Design the visible right foot of a standing robot figure: a shell round a steel leg that carries the load.

- Datum: the foot's upright axis, at the top of the sole below it. Toes point 9 degrees outward.
- Sole: 93 x 177 mm, reaching 113 mm ahead of the axis. A lip of 86 x 170 mm rises 3 mm from it.
- Leg tube: 32 mm, leaning 4 degrees inboard. Its axis lies 2.5 mm inboard at the datum and 8.5 mm inboard 85 mm higher.
- Ankle piece: its underside is 85 mm up, about 70 x 74 mm. A spigot, 45.4 mm across and 10 long, points down from it along the tube.
- Shoes, mops and cleaner touch the foot; it holds no weight but its own.
- It must go on the tube from its end.
- 120 a year.

This is a shell with no load to carry, in a free shape that exists once per side. Sintered PA12 suits 120 a year, as a mould for each foot would cost far more than it saves. It is filled, sanded and painted white.

The wall is 2 mm and the bottom is open, so powder falls out and the sole's lip enters. The rim is 91 x 175 mm. Inside its wall the lip has 0.6 mm all round.

From the rim the shape rises 85 mm and draws in toward the ankle. The top is 5 mm thick, so that its bore guides the ankle's spigot over some length. The bore is 46 mm wide and follows the tube's 4 degree lean. That gives the spigot 0.3 mm all round for glue, and lets the foot slide over the 32 mm tube from above.

The uppermost 22 mm step in by 1.2 mm and mark a cuff.

The model, in FreeCAD:

```python
"""Right foot: the left one, mirrored. The origin is the robot's, on the floor between its wheels, and the toes point toward -y; the brief's datum lies at x = -124, y = 0, z = 211."""

import math
import FreeCAD as App
import Part
from FreeCAD import Vector

HEAVY = 7.94
PLATE_Z = 70
PLATE_T = 9.53
PLATE_TOP = PLATE_Z + PLATE_T
PILLAR_L = 108
DECK_Z = PLATE_TOP + PILLAR_L
DECK_TOP = DECK_Z + HEAVY
LEG_X = 122
LEG_LEAN = 4
LEG_Z = DECK_TOP + HEAVY
LEG_WAY = Vector(-math.sin(math.radians(LEG_LEAN)), 0, math.cos(math.radians(LEG_LEAN)))
PRINT_WALL = 2
SPIGOT_HOLE = 46
SPIGOT_L = 10
FOOT_X, FOOT_SPLAY = 124, 9  # the left foot's rows lie about this x, with the toes turned out
FOOT = [(211, -45, 46, -112, 63, 3.6), (226, -44, 46, -111, 62, 3.6), (242, -43, 45, -98, 58, 3.4), (258, -43, 42, -75, 53, 3.2), (276, -43, 38, -54, 48, 3), (296, -44, 32, -41, 44, 2.8)]
CUFF_Z, CUFF_STEP = 274, 1.2  # the foot steps in under the ankle


def ring_of(s, u0, u1, v0, v1, n):
    """Evenly spaced points on a rounded outline across the axis at s."""
    def spot(t):
        c, d = math.cos(t), math.sin(t)
        r = (abs(c) ** n + abs(d) ** n) ** (-1 / n)
        return Vector((u0 + u1 + (u1 - u0) * r * c) / 2, (v0 + v1 + (v1 - v0) * r * d) / 2, s)
    return [spot(k * math.pi / 10) for k in range(3, 23)]


def section(points):
    curve = Part.BSplineCurve()
    curve.interpolate(Points=points, PeriodicFlag=True, Parameters=[float(k) for k in range(len(points) + 1)])
    return Part.Wire([curve.toShape()])


def even(rows, low, high, count):
    """Rows at even steps from low to high, on curves that pass through the given ones and never overshoot them."""
    steps = [math.hypot(b[0] - a[0], max(abs(v - u) for u, v in zip(a[1:5], b[1:5]))) for a, b in zip(rows, rows[1:])]
    rates = [[(v - u) / h for u, v in zip(a, b)] for a, b, h in zip(rows, rows[1:], steps)]
    slopes = [rates[0], *([2 * p * q / (p + q) if p * q > 0 else 0 for p, q in zip(a, b)] for a, b in zip(rates, rates[1:])), rates[-1]]
    run = [0]
    for step in steps:
        run.append(run[-1] + step)

    def row(s):
        k = min(sum(r <= s for r in run) - 1, len(steps) - 1)
        h, t = steps[k], (s - run[k]) / steps[k]
        return [(1 + 2 * t) * (1 - t) ** 2 * a + t * (1 - t) ** 2 * h * p + t * t * (3 - 2 * t) * b + t * t * (t - 1) * h * q for a, b, p, q in zip(rows[k], rows[k + 1], slopes[k], slopes[k + 1])]

    spots = [run[-1] * k / 400 for k in range(401)]
    first, last = (min(spots, key=lambda s: abs(row(s)[0] - level)) for level in (low, high))
    fine = [row(first + (last - first) * k / (count - 1)) for k in range(count)]
    return [[low, *fine[0][1:]], *fine[1:-1], [high, *fine[-1][1:]]]


def at_level(line, s):
    k = min(max(sum(p.z <= s for p in line) - 1, 0), len(line) - 2)
    return line[k] + (line[k + 1] - line[k]) * ((s - line[k].z) / (line[k + 1].z - line[k].z))


def body(rows, inset, start, end, at):
    """A smooth solid through the rows, so far inside them; start and end move its end faces inward."""
    rings = [ring_of(*row) for row in even(rows, rows[0][0] + start, rows[-1][0] - end, 60)]
    if inset:  # each point moves along the skin's normal, so that the wall is even
        fine = [ring_of(*row) for row in even(rows, rows[0][0], rows[-1][0], 120)]
        near = list(zip(fine[:1] + fine, fine, fine[1:] + fine[-1:]))
        lines = [[here[j] + (above[j] - below[j]).cross(here[(j + 1) % 20] - here[j - 1]).normalize() * inset for below, here, above in near] for j in range(20)]
        rings = [[at_level(line, ring[0].z) for line in lines] for ring in rings]
    solid = Part.makeLoft([section(ring) for ring in rings], True, False, False, 8)
    solid.Placement = at
    return solid


def block(x0, x1, y0, y1, z0, z1):
    return Part.makeBox(x1 - x0, y1 - y0, z1 - z0, Vector(x0, y0, z0))


def rod(start, way, d, length):
    return Part.makeCylinder(d / 2, length, start, way)


def on_leg(z):
    """The point of the left leg tube's axis at the height z."""
    return Vector(LEG_X, 0, LEG_Z) + LEG_WAY * ((z - LEG_Z) / LEG_WAY.z)


def along_leg(z, d, length):
    return rod(on_leg(z), LEG_WAY, d, length)


def mirrored(shape):
    return shape.mirror(Vector(0, 0, 0), Vector(1, 0, 0))


FOOT_PLANE = App.Placement(Vector(FOOT_X, 0, 0), App.Rotation(Vector(0, 0, 1), FOOT_SPLAY))


def foot_body(inset, top):
    """The foot with its cuff, or the room so far inside it and so far under its top."""
    shoe, cuff = (body(FOOT, inset + step, start=-inset / 2, end=top, at=FOOT_PLANE) for step in (0, CUFF_STEP))
    low = shoe.common(block(0, 250, -200, 200, 0, CUFF_Z - inset))
    high = cuff.common(block(0, 250, -200, 200, CUFF_Z - inset, 400))
    return low.fuse(high).removeSplitter()


def make_left_foot():
    foot = foot_body(0, 0)
    foot = foot.cut(foot_body(PRINT_WALL, SPIGOT_L / 2))
    foot = foot.cut(along_leg(FOOT[-1][0] - 2 * SPIGOT_L, SPIGOT_HOLE, 3 * SPIGOT_L))
    return foot.removeSplitter()


result = mirrored(make_left_foot())
Part.show(result)
```
